A palletizing robot's column has an emergency end stop: an upright steel rocker that tips into an elastomer buffer when the column overruns. This part is the rocker's pivot.

- Datum: outer face of the first of two fixed cheeks. The cheeks are 12.7 mm thick with 41 mm between them, so the second one's outer face is at 66.4 mm.
- The rocker between them is 40 mm wide. All three holes are 16 mm and in line.
- The rocker swings 13 degrees each way, only in an overrun.
- Load in the worst overrun: 20 kN across the pivot, from the rocker. Replacement after such a hit is acceptable.
- It must not work loose, and must come out with hand tools.
- A drum wall stands 57 mm beyond the second cheek.
- Dry, dusty, indoors. 120 a year.

Two cheeks put the pin in double shear: 20 kN / (2 x 197 mm²) = 51 MPa on a 15.85 mm shank. Bending is the harder case. Treated as a simple beam it reaches about 430 MPa, close to the yield of drawn C45. The rocker nearly fills the gap, which brings the load close to the cheeks and lowers the real figure, but I would still change the pin after a full hit.

The shank leaves 0.15 mm of play in the 16 mm holes, enough for a joint that rarely moves. A 22 mm head, 4 mm thick, stops it at one end. At the other, a 12 mm groove takes a spring clip, so no thread can loosen and pliers are enough to free it. The grip is 66.9 mm, 0.5 more than the cheeks span.

It is turned from bar in one chucking, grooved, chamfered at the tip to find the holes, parted off and zinc-plated against rust.

The part in CadQuery (millimetres):

```python
"""Rocker pin."""

import cadquery as cq

T13 = 12.7
SMALL_CHAMFER = 0.5
ROCKER = (40, 50)
ROCKER_GAP, ROCKER_HOLE = ROCKER[0] + 1, 16
STOP_SEAT = (ROCKER_GAP + 2 * T13, 70)


def headed_pin(shank, grip, head, groove, tail):
    r, c, end = shank / 2, SMALL_CHAMFER, grip + groove[1] + tail
    section = [
        (0, -head[1]),
        (head[0] / 2, -head[1]),
        (head[0] / 2, 0),
        (r, 0),
        (r, grip),
        (groove[0] / 2, grip),
        (groove[0] / 2, end - tail),
        (r, end - tail),
        (r, end - c),
        (r - c, end),
        (0, end),
    ]
    return cq.Workplane("XZ").polyline(section).close().revolve(360, (0, 0), (0, 1))


ROCKER_PIN = (ROCKER_HOLE - 0.15, STOP_SEAT[0] + 0.5, (22, 4), (12, 1.4), 4)  # shank, grip, head, groove, tail

result = headed_pin(*ROCKER_PIN)
```
